The flight controller of a six-rotor drone measures motion, so it rides on a sprung shelf above the frame. The rotors hover at 2,900 rpm with a full spray tank, and at about 2,200 rpm with an empty one. 200 shelves are needed a year.

Positions are from the shelf's centre, x toward the tail:
- Four hollow rubber balls carry it at (±46, ±55) mm. Each has a stiffness of 1 N/mm, and a neck that snaps into a 7 mm hole in 2.5 mm sheet.
- The controller is 44 × 76 mm, weighs 110 g and sits at (26, 0).
- Two modules of 34 × 20 mm, 35 g and 15 g, sit at (−21, ±34).
- All three are held by foam tape.
- Leads rise from the frame between x = −34 and −16, within 16 mm of the centreline. Their plugs are up to 18 mm wide.
- Other leads pass 84 mm to each side.

The shelf has to be light and flat, and must not short a chafed lead. Phenolic laminate does all three, and the balls' necks set its thickness at 2.5 mm. It is milled from sheet in one outline with its holes.

At 110 × 128 mm, the outline leaves 9 mm from each ball's centre to the nearest edge. It also ends 20 mm short of the line of the leads at the sides. The corners are rounded to 9 mm.

A window of 40 × 38 mm, centred at x = −20, lets leads and plugs through between the two modules. It ends 4 mm short of the controller and 5 mm short of each module, so all three keep their full taped area.

The bare shelf weighs about 45 g and the load 160 g. Four balls give 4 N/mm, so it bounces at about 22 Hz. The rotors excite it at 48 Hz with a full tank and 37 Hz with an empty one, both well above that.

Rocking is not so well placed. Balls of 1 N/mm resist tilting with 4 N/mm × 46² = 8.5 N m/rad from nose to tail and 4 N/mm × 55² = 12.1 N m/rad from side to side. The loaded shelf's inertia is about 155 and 183 kg mm², so it rocks at about 37 and 41 Hz, where the rotors can drive it into resonance. The designer of the balls is therefore asked for softer ones of 0.3 N/mm with the same necks, and the drone must not fly without them. These lower the bounce to 12 Hz and the rocking to 20 and 22 Hz, and sag under 2 mm on average in hover. The shelf's 7 mm holes and 2.5 mm sheet suit them too.

CAD program (CadQuery, mm):

```python
"""Controller shelf."""

import cadquery as cq

UPPER_PLATE = 2.5
SHELF_X, SHELF_SIZE, SHELF_WINDOW = -166, (110, 128), (-186, 40, 38)  # the plugs of the leads from the deck pass its window
DAMPER_HOLE = 7
DAMPER_AT = (46, 55)


def corners(x, y):
    return [(x, y), (-x, y), (-x, -y), (x, -y)]


SHELF_HOLES = {DAMPER_HOLE: corners(*DAMPER_AT)}

window = (
    cq.Workplane("XY")
    .center(SHELF_WINDOW[0] - SHELF_X, 0)
    .rect(*SHELF_WINDOW[1:])
    .extrude(UPPER_PLATE)
    .edges("|Z")
    .fillet(8)
)

shelf = (
    cq.Workplane("XY")
    .rect(*SHELF_SIZE)
    .extrude(UPPER_PLATE)
    .edges("|Z")
    .fillet(9)
    .cut(window)
    .pushPoints(SHELF_HOLES[DAMPER_HOLE])
    .circle(DAMPER_HOLE / 2)
    .cutThruAll()
)

result = shelf
```
